- Keeps spilled liquid out of a pump's case where a mounting plate stands in front of the case's upright face.
- Datum, mm: the pump shaft's axis, x across, y up.
- The gap between plate and case is 2.0.
- The plate covers x ±44, y −30.5 to 69.5, with rounded corners.
- The case's face is flat up to y 59. Its opening is 79 wide, from y −21 to 45.
- Bosses on the plate pass through, within x ±38.8 and y −19.2 to 42.3.
- Water and 70% ethanol run down the case from above and must not stand on this part.
- It should load the plate lightly; the plate is held by four screws of its own.
- Needed: 3,000 a year.

Two moulded faces never lie quite parallel, so the seal has to be soft. Closed-cell foam 3 thick is squeezed by a third in the 2.0 gap. It takes up the unevenness, soaks up no liquid and hardly loads the plate. It is die cut from sheet and glued to the plate.

The hole is 79 × 66, centred 11 above the axis, and clears the bosses all round. The outside stops at x ±43.5, within the plate's edge, which leaves a strip 4 wide at the sides and 8 at the bottom.

Most liquid arrives from above, so the top edge is not level. It rises from y 54 at the rounded corners to nearly 57 in the middle, and sheds water to both sides. It stays under y 59, so it seals on the flat part of the face.

The model, in CadQuery:

```python
"""Plate gasket. Closed-cell foam, squeezed by a third between plate and case; its pitched top sheds what runs down the case's face"""

import cadquery as cq

AXIS_Z = 59
KNEE_Z = 118
OPENING, OPENING_Y, GASKET_T = (79, 66), 11, 3  # the gasket's hole, the height of its centre, and the foam's thickness before it is squeezed
HALF = 45.5
BOTTOM = -32
CORNER_R = 18

opening = (
    cq.Workplane("XY")
    .center(0, OPENING_Y)
    .rect(*OPENING)
    .extrude(GASKET_T)
    .edges("|Z")
    .fillet(6)
)

result = (
    cq.Workplane("XY")
    .polyline(
        [
            (HALF - 2, BOTTOM + 2),
            (HALF - 2, 52),
            (0, KNEE_Z - AXIS_Z - 2),
            (-(HALF - 2), 52),
            (-(HALF - 2), BOTTOM + 2),
        ]
    )
    .close()
    .extrude(GASKET_T)
    .edges("|Z")
    .filter(lambda e: abs(e.Center().y - 52) < 0.1)
    .fillet(20)
    .edges("|Z and >Y")
    .fillet(30)
    .edges("|Z and <Y")
    .fillet(CORNER_R - 1)
    .cut(opening)
)
```
